**Background:** A robot's wrist must turn 180° each way and stop about 2° later. A fixed block alone would take a slice out of the full turn, so a loose piece between hub and block has to give way first.

Heights are from the floor of a slot in the turning hub.

- Slot: an arc of 40.25 mm radius, 10.5 mm wide, 3 mm deep, with round ends whose centres lie 54° apart. The hub is aluminium, and the slot is greased.
- Over the slot's inner edge lies a steel rim of 37.5 mm radius. Outside the slot a dam begins at 45.8 mm radius.
- Fixed block: 12 mm wide, in line with the axis, reaching in to 38.5 mm radius. Its underside is at 4 mm.
- Screw heads pass at 11 mm.
- The wrist's drive pushes with up to 82 N m.
- Quantity: 40 a year.

The slider is an arc that fills part of the slot, with a round nose that the fixed block pushes. Its end centres lie 24° apart, so it can move (54 − 24) / 2 = 15° each way. Nose and block together take up (6 + 3.5) / 41.8, or 13°. The wrist therefore stops at 180 + 15 − 13 = 182°.

The nose is 7 mm across, which just fits between the rim and the dam. It is 9 mm high and overlaps the block by 5 mm. The drive presses on it with 82 / 0.041 = 2,000 N, and its root bends with 2,000 × 3.7 / 33.7 = 220 MPa. With 6 mm across it would be about 350.

The body is 10.3 mm wide and 2.8 mm thick, 0.2 mm less than the slot each way, so it slides freely. The steel rim overlaps its inner edge and holds it down when the push tries to tip it.

Aluminium bronze bears that stress and runs well in grease on aluminium. The slider is milled in one piece.

CAD program (OpenSCAD, mm):

```openscad
// Wrist slider. The wrist stop pushes it to either end of its arc, so that the wrist makes a full turn and no more.

$fn = 96;

SHUTTLE_PLAY = 0.2;
SLIDER_R = 40.25;
SLIDER_W = 10.5;
SLIDER_T = 3;
SLIDER_ARC = 24;
SLIDER_NOSE_R = 41.8;
SLIDER_NOSE_D = 7;
SLIDER_NOSE_H = 9;

function arc(r, from, to, steps = 32) =
    [for (i = [0 : steps]) let (a = from + (to - from) * i / steps) r * [cos(a), sin(a)]];

module slider_arc(angle, width) {
    polygon(concat(
        arc(SLIDER_R + width / 2, -angle / 2, angle / 2),
        arc(SLIDER_R - width / 2, angle / 2, -angle / 2)
    ));
    for (a = [-angle / 2, angle / 2])
        rotate(a)
            translate([SLIDER_R, 0])
                circle(d = width);
}

union() {
    linear_extrude(height = SLIDER_T - SHUTTLE_PLAY)
        slider_arc(SLIDER_ARC, SLIDER_W - SHUTTLE_PLAY);
    translate([SLIDER_NOSE_R, 0, 0])
        cylinder(d = SLIDER_NOSE_D, h = SLIDER_NOSE_H);
}
```
